Background: the head of a toy robot is a yellow dome made of a front and a back half, whose joint runs from ear to ear over the crown. We want a black crest on top that also hides the middle of that joint.

What it must suit:
- the dome's surface, supplied as a shape; its top lies 25.6 mm above the axis through the ears and it curves down on all sides;
- two 2.6 mm holes on the joint line, 3.5 mm left and right of the middle, open to the inside of the head;
- between the holes stands the boss of the head's upper screw, whose top is 21.5 mm above the ear axis, and wires and a circuit board lie lower, so nothing inside the head may reach below 22 mm above that axis;
- the back half must be screwed on before the crest is fitted.

It is the highest point of the toy and takes the knocks when it falls over. A child must not be able to pull it off. Yearly need: 200,000.

A knock on the highest point asks for a tough plastic and no thin fins, so the crest is a low, solid cap of black ABS, moulded. It is about 32 mm from front to back and 17 mm across its edges, and rises about 2.4 mm over the dome at the middle. A hollow part would gain nothing at that thickness.

The underside copies the dome with 0.05 mm for cement, and the mould parts along that same surface, so there is no undercut. Two 2.5 mm pegs enter the holes on the joint line and reach down to 22.8 mm above the ears, through the shell but 1.3 mm above the top of the screw's boss, and clear of the wires. They place the crest and stop it turning while the cement sets. Since it goes on last, from above, it covers the joint without getting in the way of the head's screws.

The part in FreeCAD (millimetres):

```python
"""Crest."""

import math
import FreeCAD as App
import Part
from FreeCAD import Vector

DRAFT = math.tan(math.radians(1.5))
RIB_DRAFT = math.tan(math.radians(0.7))
SMOOTH = math.inf  # a corner that is blended away altogether


def both(half):
    """An outline from its half at +X, given from the bottom up."""
    return [*half, *((-x, *rest) for x, *rest in reversed(half) if x)]


PEG = 2.5
HEAD = [(-19, 9, 19.5, 8), (-17, 13, 23.5, 12), (-10, 17, 24.8, 16.5), (-3, 19, 26, 19), (7, 19.8, 25.3, 20.8), (14.5, 19.2, 23.8, 19), (20.5, 15.4, 19, 15), (24.3, 9.5, 12, 9), (25.6, 4, 5, 3.5)]
FACE_FULL, SKULL_FULL = 0.61, 0.5
CREST = [(-19.2, 4.5, 21.2, 21.9), (-14.5, 5.8, 24.5, 25.5), (-8, 8.5, 25.5, 27.5), (-1, 8.5, 26.2, 28.2), (6, 8.3, 25.3, 27.4), (13, 5.3, 22.5, 23.7)]  # place, half width, height of edge and crown
CREST_PEGS = (-3.5, 3.5)


def spans(points, rounds, across):
    """A polyline as straights and blends, each by its control points."""
    last, rounds = len(points) - 1, [0, *rounds, 0]

    def touch(k, other):
        way = points[other] - points[k]
        if rounds[k] != SMOOTH:
            return points[k] + way * min(rounds[k] / way.Length, 0.3)
        if 0 < other < last:
            return points[k] + way * 0.5
        return points[k] + way * ((0.6 - points[k].z) / way.z if across else 0.85)

    out = []
    for k in range(last):
        if rounds[k]:
            out.append([touch(k, k - 1), points[k], touch(k, k + 1)])
        if not rounds[k] == rounds[k + 1] == SMOOTH:
            out.append([touch(k, k + 1), touch(k + 1, k)])
    return out


def shrunk(cage, wall):
    """The cage with every facet and both ends moved in by wall."""
    rows, columns = len(cage), len(cage[0])
    facets = {(i, j): (cage[i + 1][j + 1] - cage[i][j]).cross(cage[i + 1][j] - cage[i][j + 1]) for i in range(rows - 1) for j in range(columns - 1)}
    outward = math.copysign(1, sum(n.z for n in facets.values()))
    ends = {}
    for i, inside in ((0, 1), (rows - 1, rows - 2)):
        n = (cage[i][-1] - cage[i][0]).cross(cage[i][columns // 2] - cage[i][0]).normalize()
        ends[i] = n if n.dot(sum(cage[i], Vector()) - sum(cage[inside], Vector())) > 0 else n * -1

    def moved(i, j):
        normals = [Vector(facets[k]).normalize() * outward for k in ((i - 1, j - 1), (i - 1, j), (i, j - 1), (i, j)) if k in facets]
        planes = [(n, -wall, 1) for n in normals]
        if j in (0, columns - 1):
            planes.append((Vector(0, 0, 1), 0, 1e6))
        if i in ends:
            planes.append((ends[i], -wall, 1e6))
        a, b, c = (sum((n * (n.dot(e) * weight) for n, _, weight in planes), e * 0.03) for e in (Vector(1, 0, 0), Vector(0, 1, 0), Vector(0, 0, 1)))
        want = sum((n * (d * weight) for n, d, weight in planes), Vector())
        point = cage[i][j] + Vector(want.dot(b.cross(c)), want.dot(c.cross(a)), want.dot(a.cross(b))) * (1 / a.dot(b.cross(c)))
        return point - ends[i] * (ends[i].dot(point - cage[i][0]) + wall) if i in ends else point

    return [[moved(i, j) for j in range(columns)] for i in range(rows)]


def bezier_edge(points):
    """An edge by its control points."""
    curve = Part.BezierCurve()
    curve.setPoles(list(points))
    return curve.toShape()


def bezier_face(net):
    """A face by its net of control points."""
    surface = Part.BezierSurface()
    surface.increase(len(net) - 1, len(net[0]) - 1)
    for i, line in enumerate(net, 1):
        for j, point in enumerate(line, 1):
            surface.setPole(i, j, point)
    return surface.toShape()


def skin(sections, corners, bends, wall=0.0, side=1, past=2.0):
    """A half body through sections (place, [(across, height), ...]) that run from rim to rim. Corners of the sections and bends between them
    are blended over the lengths given. Flanks and ends get their draft; the body reaches past the seam, and with wall it is the room inside."""
    cage = []
    for i, (place, points) in enumerate(sections):
        middle, lean = (points[0][0] + points[-1][0]) / 2, DRAFT * ((i == 0) - (i == len(sections) - 1))
        cage.append([Vector(a - DRAFT * h * max(-1, min(1, (a - middle) / 2)), place + lean * h, h) for a, h in points])
    cage = shrunk(cage, wall) if wall else cage
    for row in cage:
        for rim, near in ((0, 1), (-1, -2)):
            row[rim] = row[rim] + (row[rim] - row[near]) * ((past + row[rim].z) / (row[near].z - row[rim].z))
    across = [spans(row, corners, True) for row in cage]
    sided = lambda line: [Vector(p.x, p.y, side * p.z) for p in line]
    nets = [[[sided(line) for line in net] for net in zip(*(spans(line, bends, False) for line in zip(*strip)))] for strip in zip(*across)]
    faces = [bezier_face(net) for strip in nets for net in strip]
    caps, closers = [], []
    for k in (0, -1):
        closers.append(Part.LineSegment(nets[0][k][0][k], nets[-1][k][-1][k]).toShape())
        caps.append([bezier_edge(line[k] for line in strip[k]) for strip in nets] + closers[-1:])
    first_rim = [bezier_edge(net[0]) for net in nets[0]]
    last_rim = [bezier_edge(net[-1]) for net in reversed(nets[-1])]
    caps.append([*first_rim, closers[1], *last_rim, closers[0]])
    faces += [Part.Face(Part.Wire(edges)) for edges in caps]
    sewn = Part.makeCompound(faces)
    sewn.sewShape()
    solid = Part.Solid(sewn.Shells[0])
    if solid.Volume < 0:
        solid.reverse()
    return solid


def oval(half, height, full):
    """A section for smooth corners: an ellipse at full = 0.41."""
    return both([(half, 0), (half, full * height), (full * half, height)])[::-1]


def post(at, d, z0, z1, draft=RIB_DRAFT):
    """A round post or hole, d across at z0 and narrowing toward z1."""
    height = abs(z1 - z0)
    return Part.makeCone(d / 2, d / 2 - draft * height, height, Vector(*at, z0), Vector(0, 0, z1 - z0))


def head_form(side, wall=0.0):
    sections = [(y, oval(half, front, FACE_FULL) if side > 0 else oval(half, back, SKULL_FULL)) for y, half, front, back in HEAD]
    return skin(sections, [SMOOTH] * 4, [SMOOTH] * (len(HEAD) - 2), wall, side)


def crest_form():
    sections = [(y, both([(half + 2.5, 0), (half, edge - 16), (0.5 * half, crown - 16)])[::-1]) for y, half, edge, crown in CREST]
    return skin(sections, [0.5, SMOOTH, SMOOTH, 0.5], [SMOOTH] * (len(CREST) - 2)).translated(Vector(0, 0, 16))


def make_crest():
    """Drawn upright: Z is up and Y back."""
    crest = crest_form()
    for side in (1, -1):
        crest = crest.cut(head_form(side, -0.05).rotated(Vector(0, 0, 0), Vector(1, 0, 0), 90))
    return crest.multiFuse([post((x, 0), PEG, 26.5, 22.8) for x in CREST_PEGS]).removeSplitter()


result = make_crest()
Part.show(result)
```
